- Steadies the stern end of one track on an underwater crawler. Port and starboard each need one: 20 a year.
- Measured from the vehicle's centre line (x) and the floor (z), in mm.
- Inner end: a lengthwise plate, 20 thick, centred on x 118, underside z 170. An M6 thread in it opens downward.
- Outer end: the track's side plate at x 413, with M6 screws along x at z 74 and 106.
- An electronics pod with a flange of 214, centred on x 0, z 195, is drawn out past the inner end.
- A cable bundle runs along the top edge, tied to saddle mounts at x 205 and 300. A 3.5 x 16 tapping screw holds each mount.
- Load: 200 N sideways from the track when the vehicle turns on a wall.
- Permanently wet, in sea water.

The pod's flange reaches x 107, so nothing may cross the middle. The piece therefore stops at x 108 and stands alone on its side.

It is routed from 20 mm polypropylene plate. The inner end is stepped: 62 mm of plate stands under the lengthwise plate, and a shoulder 18 high stands against its outer face; the relief at its root leaves the upper 9 mm to bear. A sideways push from the track goes straight into that shoulder. A pull outward rests on the single M6 screw from below, which is the weaker direction.

At the track, two screws pull on barrel nuts set 20 mm in from the edge, because threads cut in plastic would creep. The arm drops from z 108 to z 40 to reach them, with two round windows where little load runs.

All edge holes lie at mid-thickness. Turned over, the same piece serves the other side.

CAD program (CadQuery, mm):

```python
"""Outrigger, drawn flat: x is the distance from the vehicle's centre line, y the height above the floor (the brief's z), and z runs through the plate's thickness."""

import cadquery as cq

SIDES = (-1, 1)
CLEAR = {3: 3.4, 4: 4.5, 5: 5.5, 6: 6.6, 8: 9.0}  # ISO 273, medium
PLATE_T = 20
SLOT_PLAY = 0.3
RELIEF_R = 5
LONG_X = 118
LONG_Z = 170
FRAME_X, FRAME_Z, END_TOP, END_ARCH = 413, 40, 188, 108
BARREL_HOLE = 9.9
BARREL_EDGE = 20
LACING_D, LACING_XS, LACING_Z = 6, (246, 272, 324, 350), 172
SILL_XS = (205, 300)
AXLE_Z = 74
FRAME_BOLT_ZS = (0, 32)  # one screw level with the track's axle and one 32 above it, where a key reaches them in the finished track
SHELF_HALF = LONG_X - PLATE_T / 2


def edge_hole(x, y, way, depth=BARREL_EDGE + 14, d=CLEAR[6], t=PLATE_T):
    """A bolt's way into the edge of a plate."""
    r = d / 2
    plane = cq.Plane(origin=(x, y, t / 2), xDir=(*way, 0), normal=(0, 0, 1))
    return (
        cq.Workplane(plane)
        .polyline([(0, 0), (depth + 0.6 * r, 0), (depth, r), (0, r)])
        .close()
        .revolve(360, (0, 0), (1, 0))
    )


SILL_TIES = [edge_hole(x, END_TOP, (0, -1), 16, 2.7) for x in SILL_XS]
TRACK_BOLTS = [edge_hole(FRAME_X, AXLE_Z + z, (-1, 0)) for z in FRAME_BOLT_ZS]
KEEL_HOLE = edge_hole(LONG_X, END_ARCH, (0, 1), LONG_Z - END_ARCH + 1)
OUTRIGGER_HOLES = [*TRACK_BOLTS, *SILL_TIES, KEEL_HOLE]


def corner(x, y):
    """Selects the plate's upright edge at a corner."""
    return cq.selectors.NearestToPointSelector((x, y, PLATE_T / 2))


def make_outrigger():
    """Two of these steady the tracks at the stern, and leave the middle open for the pod to be drawn"""
    plate = (
        cq.Workplane("XY")
        .polyline([
            (SHELF_HALF, END_ARCH),
            (150, END_ARCH),
            (340, FRAME_Z),
            (FRAME_X, FRAME_Z),
            (FRAME_X, 140),
            (390, END_TOP),
            (SHELF_HALF, END_TOP),
        ])
        .close()
        .extrude(PLATE_T)
    )
    for x, y, radius in ((150, END_ARCH, 60), (340, FRAME_Z, 60), (390, END_TOP, 6)):
        plate = plate.edges("|Z").edges(corner(x, y)).fillet(radius)

    # A slot for a crossing plate, open toward the top
    slot = (
        cq.Workplane("XY")
        .center(LONG_X, LONG_Z + 100)
        .rect(PLATE_T + SLOT_PLAY, 200)
        .extrude(PLATE_T)
    )
    reliefs = [(LONG_X + s * (PLATE_T / 2 - 1.5), LONG_Z + 4) for s in SIDES]
    plate = plate.cut(slot).cut(
        cq.Workplane("XY").pushPoints(reliefs).circle(RELIEF_R).extrude(PLATE_T)
    )

    for d, centres in (
        (72, [(328, 108)]),
        (52, [(236, 126)]),
        (LACING_D, [(x, LACING_Z) for x in LACING_XS]),
        (BARREL_HOLE, [(FRAME_X - BARREL_EDGE, AXLE_Z + z) for z in FRAME_BOLT_ZS]),
    ):
        plate = plate.cut(
            cq.Workplane("XY").pushPoints(centres).circle(d / 2).extrude(PLATE_T)
        )

    for hole in OUTRIGGER_HOLES:
        plate = plate.cut(hole)
    return plate


result = make_outrigger()
```
